This is the upright of a robot's lift, 1,180 mm long. A carriage with an arm runs up and down inside it. Depths are from the column's front face, widths from its mid-plane.
- Two rails, 15 wide and 1,120 long, centred at ±42 on a face 48 deep; M4 screws at 60 pitch. They must stay parallel.
- Ball screw axis: 42 deep, on the mid-plane.
- Carriage: 118.8 wide, 6 to 20 deep. Behind it, nut and cable chain need ±31, to 93 deep.
- End plates: four M6 each, 57 and 91 deep at ±55.5, and two 4 mm dowels each, 52.5 deep at ±42.
- Also screwed on, with heights from the lower end: two gussets at the back (two M6 each at ±55.5, 56 and 94 up), two stop blocks above the rails (two M4 each), three M8 x 1 limit switches in one side (67 deep; 39, 199 and 1,023 up) and the chain's fixed end (two M3, centred 535 up).
- Sheet covers outside: 131 mm between their inner faces, back cover's inner face 98 deep.
- Fixed leads must rise apart from moving parts.
- Loads: 70 N m from the arm, plus a 100 N push 1,040 mm above the lower end.
- 150 a year.

A constant section 1,180 mm long, needed 150 times a year, justifies an extrusion die. 6063-T6 extrudes well with hollow chambers and anodises cleanly.

The section is a channel open to the front. Behind the rails' face it is 66 mm wide and reaches 94 deep, so nut and chain pass. A closed chamber on each side stiffens it and carries the fixed leads.

An extruded face is not true enough for rails. The seats are therefore milled, with shoulders 2.5 mm high that hold both rails parallel. The wall under them is 9 mm, all of it thread for the M4 screws. Solid corners beside the chambers take the M6 end screws.

Thin lips run forward past the carriage with 1.1 mm each side and end in ribs for the front cover's screws.

The section modulus is about 19,700 mm³. At the lower end 70 + 104 = 174 N m gives 9 MPa, and the top moves about 1.15 mm. The profile weighs about 7 kg.

The part in CadQuery (millimetres):

```python
"""Column profile. x is the depth from the column's front face, y the width from its mid-plane; z counts up from the floor, so the lower end lies at 410."""

import cadquery as cq

SIDES = (-1, 1)
DECK_Z = 400
TAIL_WAY_D = 10
HEIGHT, COLUMN_D, CAP_T = 1610, 100, 8
PROFILE_W = 125
STRIP_T = 3
SHEET_T = 2
FOOT_T, TOP_T = 10, 12
FOOT_TOP, COLUMN_TOP = DECK_Z + FOOT_T, HEIGHT - CAP_T
PROFILE_TOP = COLUMN_TOP - TOP_T
PROFILE_BACK, PROFILE_WALL, PROFILE_LIP = COLUMN_D - SHEET_T, 4, (10, 2)
PROFILE_PORTS = [(x, s * 55.5) for x in (57, 91) for s in SIDES]
CHANNEL_W = 66
LIFT_LOW = 500
STROKE = 950
RIB_X, SIDE_SCREW_X, SIDE_SCREWS_Z = 23, 17, (460, 740, 1020, 1300, 1570)  # the front cover's white, flush screws go into a rib of the profile
BACK_SCREWS_Z, BACK_SCREWS_Y = (620, 1090, 1565), 43
TAIL_SCREW_Z = 578
RAIL_X, RAIL_Y, RAIL_Z, RAIL_L, RAIL_PITCH, RAIL_COUNT = 48, 42, 412, 1120, 60, 19
RAIL_W = 15
RAIL_SHOULDER, END_PINS = (2.5, 3), [(52.5, s * RAIL_Y) for s in SIDES]  # the rails lie against milled shoulders; foot and top plate are pinned
CARRIAGE = (14, 118, 150)
NUT_HOUSING = (52, 46, 40)
NUT_HOUSING_Z = -34
BUFFER = 15
SENSOR_X = 67
LIFT_OVER_BASKET = 660
SENSOR_Z = [z + NUT_HOUSING_Z + s * (NUT_HOUSING[2] / 2 - 3) for z, s in ((LIFT_LOW, -1), (LIFT_OVER_BASKET, -1), (LIFT_LOW + STROKE, 1))]  # each trips 3 before its height
STOP_Z, STOP_BLOCK = LIFT_LOW + STROKE + CARRIAGE[2] / 2 + BUFFER, (43, RAIL_W, 44)
CHAIN_X = 83
CHAIN_Z = 945
RISER_X = 74
RISER_D = 16
CHAMBER_Y = 42.5
TAIL_WAYS, CHAIN_WAY_Z, TOP_WAY_Z = ((TAIL_WAY_D, 470), (RISER_D, 530)), CHAIN_Z + 30, 1576  # where they leave the chambers; a USB-C plug passes the 16 holes
GUSSET_Y = PROFILE_PORTS[1][1]
GUSSET_STEPS = ((30, 56), (10, 94))


def mirrored(half):
    """A closed outline from its half on the +y side."""
    return [*half, *((x, -y) for x, y in reversed(half) if y)]


# The extrusion's outline and its two chambers
w, inner, back = PROFILE_W / 2, CHANNEL_W / 2, PROFILE_BACK
lip, edge, crest = w - PROFILE_LIP[1], RAIL_Y + RAIL_W / 2, RAIL_X - RAIL_SHOULDER[0]
shoulder = [(RAIL_X, edge), (crest, edge), (crest, edge + RAIL_SHOULDER[1]), (RAIL_X + 2, edge + RAIL_SHOULDER[1])]
half = [
    (back - PROFILE_WALL, inner), (RAIL_X, inner), *shoulder, (RAIL_X + 2, lip),
    (PROFILE_LIP[0], lip), (PROFILE_LIP[0], w + STRIP_T), (RIB_X, w + STRIP_T), (RIB_X, w),
    (back - 3, w), (back, w - 3),
]
chamber = [
    (57, inner + 4), (back - 5, inner + 4), (back - 5, 48), (87, 48), (84, 51),
    (84, w - 3.5), (64, w - 3.5), (64, 51), (61, 48), (57, 48),
]
profile = (
    cq.Workplane("XY", origin=(0, 0, FOOT_TOP))
    .polyline(mirrored(half)).close()
    .polyline(chamber).close()
    .polyline([(x, -y) for x, y in reversed(chamber)]).close()
    .extrude(PROFILE_TOP - FOOT_TOP)
)

# M4 for the rails and the stop blocks
first_screw = RAIL_Z + (RAIL_L - RAIL_PITCH * (RAIL_COUNT - 1)) / 2
seat_heights = [first_screw + RAIL_PITCH * k for k in range(RAIL_COUNT)] + [STOP_Z + z for z in (20, STOP_BLOCK[2] - 8)]
profile = profile.cut(
    cq.Workplane("YZ", origin=(RAIL_X, 0, 0))
    .pushPoints([(s * RAIL_Y, z) for s in SIDES for z in seat_heights])
    .circle(4 / 2).extrude(9)
)

# M3 for the chain, in the channel's back wall
profile = profile.cut(
    cq.Workplane("YZ", origin=(PROFILE_BACK - PROFILE_WALL, 0, 0))
    .pushPoints([(8, CHAIN_Z + s * 9) for s in SIDES])
    .circle(3 / 2).extrude(PROFILE_WALL)
)

# M2.5 for the front cover
for s in SIDES:
    profile = profile.cut(
        cq.Workplane("XZ", origin=(0, s * (PROFILE_W / 2 + STRIP_T), 0))
        .pushPoints([(SIDE_SCREW_X, z) for z in SIDE_SCREWS_Z])
        .circle(2.5 / 2).extrude(s * (PROFILE_LIP[1] + STRIP_T))
    )

# From the back: M3 screws, M6 for the gussets and the tails' ways
back_plane = cq.Workplane("YZ", origin=(PROFILE_BACK, 0, 0))
back_holes = [
    (3, 5, BACK_SCREWS_Y, (*BACK_SCREWS_Z, TAIL_SCREW_Z)),
    (6, 14, GUSSET_Y, [FOOT_TOP + z for _, z in GUSSET_STEPS]),
    *((d, 6, CHAMBER_Y, (z,)) for d, z in TAIL_WAYS),
]
for d, depth, y, heights in back_holes:
    profile = profile.cut(
        back_plane.pushPoints([(s * y, z) for s in SIDES for z in heights]).circle(d / 2).extrude(-depth)
    )

# Drilled from outside through a chamber into the channel.
for s, x, z in ((1, CHAIN_X, CHAIN_WAY_Z), (-1, RISER_X, TOP_WAY_Z)):
    profile = profile.cut(
        cq.Workplane("XZ", origin=(0, s * PROFILE_W / 2, 0))
        .center(x, z).circle(RISER_D / 2).extrude(s * (PROFILE_W - CHANNEL_W) / 2)
    )

# Sensors: tapped M8x1 in the channel's wall, through wider holes in the outside.
for y, d, depth in ((-PROFILE_W / 2, 10, 15), (-CHANNEL_W / 2 - PROFILE_WALL, 8, PROFILE_WALL)):
    profile = profile.cut(
        cq.Workplane("XZ", origin=(0, y, 0))
        .pushPoints([(SENSOR_X, z) for z in SENSOR_Z])
        .circle(d / 2).extrude(-depth)
    )

# Both ends: M6 threads over their core holes, and two dowels.
# One dowel locates; the other only clocks, and has room for the scatter of their distance.
for z, inward in ((FOOT_TOP, 1), (PROFILE_TOP, -1)):
    end = cq.Workplane("XY", origin=(0, 0, z))
    for points, d, depth in (
        (PROFILE_PORTS, 5, 21),
        (PROFILE_PORTS, 6, 18),
        (END_PINS[:1], 4, 8),
        (END_PINS[1:], 4.2, 8),
    ):
        profile = profile.cut(end.pushPoints(points).circle(d / 2).extrude(inward * depth))

result = profile
```
